Base of a probe head, 200 a year, in air up to 125 °C. It joins live copper to insulated signal parts. Sizes in mm from the middle of the emitter pins, z up from the underside.

- Frame, below: M2x10 screws from above at x 0, ±23.5, y 16.5, −27.5, going 3.6 into the frame; its 2.02 dowels at (±23.5, −18) rise 4.
- Copper plate, below: M3 screws enter 5.5 at (±18, ±4.5); its 2.02 dowels at (±19, 0) reach z 7.9; it pulls down with 120 N. Above it a live 29.5x14.3 head passes through.
- Gate block, on z 7.9: M2 screws enter 5.2 at (±9.1, −10.1); two 12 long, 2.02 thick dowels held at (±12.8, −13) stand 4.1 proud; its tail, 13.9 wide, hangs through from y −7.3 to −15.2.
- Signal board, 31x17 at y −15.5: face at z 2.4, 2.1 holes for the gate block's dowels, M2 screws at (±9.2, −14.3), solder tails 2.5 tall at y −19.5.

The plate has to insulate, hold threads and stay flat, so I mill it from G11, the heat-resistant grade of G10 laminate, 7.9 mm thick. The copper plate's 120 N is 30 N on each M3 thread, 5.5 mm long, which laminate bears.

The window is 30.4 x 15 mm and leaves 0.35 mm or more round the live head. Its corners have a 2.5 mm radius for the cutter. A slot runs on from it, 0.15 mm clear of the gate block's tail.

From below, a 2.4 mm deep pocket seats the signal board, and a deeper relief clears the solder tails and leaves 2.7 mm of plate. Over the pocket 5.5 mm remains, just enough for the gate screws' 5.2 mm.

The gate dowels are pressed into 2 mm reamed holes; the others slide in 2.06 mm. One frame dowel gets a slot, because an aluminium frame would grow more than laminate. The frame screws' heads sink into 1.5 mm counterbores.

The model, in build123d:

```python
"""Base plate."""

from build123d import *

def pair(x, y):
    return [(-x, y), (x, y)]


def spaced(count, pitch):
    return [(n - (count - 1) / 2) * pitch for n in range(count)]


def octagon(width, depth, corner, y=0, front_corner=None):
    """A rectangle with chamfered corners, clockwise."""
    x, back, front, f = width / 2, y + depth / 2, y - depth / 2, front_corner or corner
    right = [(x - corner, back), (x, back - corner), (x, front + f), (x - f, front)]
    return right + [(-u, v) for u, v in reversed(right)]


GATE_TIPS = 1.2
PIN_L = 11
M2 = 2
M3 = 3
CBORE_D, CBORE_DEPTH, MOUTH = 4, 1.5, 0.15
M2_CLEAR = 2.4
PRESS_D, DOWEL_SUNK = 2, 0.2  # reamed H7
DOWEL_L = 12
SLIP_D = 2.06
SLOT_RUN = 1  # of the slot that lets the frame grow when hot
BLOCK_STAND = 4.3
EDGE = 0.08
POWER_D = 14.3
SCREW_Y = 4.5
BLOCK_GAP = 0.15
GATE_BACK = -POWER_D / 2 - BLOCK_GAP
GATE_SCREWS = pair(9.1, -10.1)
GATE_DOWELS = pair(12.8, -13)
GATE_RETAINER_W = 13.9
GATE_RETAINER_D = 7.9
GATE_RETAINER_R = 2
BASE_W, BASE_D, BASE_Y, BASE_CORNER = 56, 56, -5.5, 2
BASE_T = DOWEL_L + DOWEL_SUNK - BLOCK_STAND  # the gate block's dowels are pressed flush with the underside
BASE_OUTLINE = octagon(BASE_W, BASE_D, BASE_CORNER, BASE_Y)
WINDOW_W, WINDOW_D, WINDOW_R = 30.4, 15, 2.5
PLATE_SCREWS = pair(18, SCREW_Y) + pair(18, -SCREW_Y)
PLATE_DOWELS = pair(19, 0)
BASE_SCREW_X, BASE_SCREW_Y, BASE_MOUTH = 23.5, 22, 0.05
BASE_ROWS = BASE_Y + BASE_SCREW_Y, BASE_Y - BASE_SCREW_Y
BASE_SCREWS = [(x, y) for y in BASE_ROWS for x in spaced(3, BASE_SCREW_X)]
FRAME_DOWELS, FRAME_SLOT_DEPTH = pair(BASE_SCREW_X, -18), 4.4  # in a hole and a slot
SLOT_GAP = 0.15  # round the gate block's tail
BOARD_W = 31
BOARD_D = 17
BOARD_Y = -15.5
BOARD_R = 2
BOARD_SCREWS = pair(9.2, -14.3)
POCKET_GAP, HEADER_Y = 0.5, -19.5
POCKET = BOARD_W + 2 * POCKET_GAP, BOARD_D + 2 * POCKET_GAP, BOARD_R + POCKET_GAP
POCKET_DEPTH = BASE_T + BLOCK_STAND + GATE_TIPS - PIN_L
RELIEF, RELIEF_DEPTH = (20, 5.5, 2), 2.8  # over the header's solder tails


def outline(corners, z=0, blend=0):
    with BuildSketch(Plane.XY.offset(z)) as sketch:
        Polygon(*reversed(corners), align=None)
        if blend:
            fillet(sketch.vertices(), blend)
    return sketch.sketch


def rounded(size, y=0):
    with BuildSketch() as sketch, Locations((0, y)):
        RectangleRounded(*size)
    return sketch.sketch


def slot(place, width, run=SLOT_RUN):
    with BuildSketch() as sketch, Locations(place):
        SlotCenterToCenter(run, width)
    return sketch.sketch


def gate_retainer_outline(gap=0):
    """The gate block's tail, grown by a gap on all sides but that toward the live head."""
    with BuildSketch() as sketch:
        with Locations((0, GATE_BACK)):
            Rectangle(GATE_RETAINER_W + 2 * gap, GATE_RETAINER_D + gap, align=(Align.CENTER, Align.MAX))
        fillet(sketch.vertices().group_by(Axis.Y)[0], GATE_RETAINER_R + gap)
    return sketch.sketch


def turned(*profile):
    """A solid of revolution about z, from (diameter, z) corners."""
    ends = [(0, z) for d, z in (profile[-1], profile[0]) if d]
    with BuildPart() as solid:
        with BuildSketch(Plane.XZ):
            Polygon(*[(d / 2, z) for d, z in profile], *ends, align=None)
        revolve(axis=Axis.Z)
    return solid.part


def holes(places, profile):
    """Cuts a hole of this profile at each place."""
    form = turned(*profile)
    with Locations(*places):
        add(form, mode=Mode.SUBTRACT)


def through(d, thickness, mouth=MOUTH, floor=0):
    """Profile of a hole with a chamfered upper mouth."""
    return [(d, floor), (d, thickness - mouth), (d + 2 * mouth, thickness)]


def lead_in(d, thickness, mouth=MOUTH, z=0):
    """The same, chamfered below as well for a dowel that enters there."""
    return [(d + 2 * EDGE, z)] + through(d, thickness, mouth, z + EDGE)


def pan_seat(thickness, mouth=MOUTH):
    """Profile of a counterbore for an M2 pan head."""
    floor = thickness - CBORE_DEPTH
    return [(M2_CLEAR, 0), (M2_CLEAR, floor)] + through(CBORE_D, thickness, mouth, floor)


with BuildPart() as base:
    extrude(outline(BASE_OUTLINE), BASE_T)
    chamfer(base.edges().group_by(Axis.Z)[-1], MOUTH)
    extrude(rounded((WINDOW_W, WINDOW_D, WINDOW_R)), BASE_T, mode=Mode.SUBTRACT)
    extrude(gate_retainer_outline(SLOT_GAP), BASE_T, mode=Mode.SUBTRACT)
    extrude(rounded(POCKET, BOARD_Y), POCKET_DEPTH, mode=Mode.SUBTRACT)
    extrude(rounded(RELIEF, HEADER_Y), POCKET_DEPTH + RELIEF_DEPTH, mode=Mode.SUBTRACT)
    extrude(slot(FRAME_DOWELS[1], SLIP_D), FRAME_SLOT_DEPTH, mode=Mode.SUBTRACT)
    holes(BASE_SCREWS, pan_seat(BASE_T, BASE_MOUTH))
    holes(PLATE_SCREWS, through(M3, BASE_T))
    holes(GATE_SCREWS + BOARD_SCREWS, through(M2, BASE_T))
    holes(GATE_DOWELS, through(PRESS_D, BASE_T))
    holes(PLATE_DOWELS + FRAME_DOWELS[:1], lead_in(SLIP_D, BASE_T))

result = base.part
```
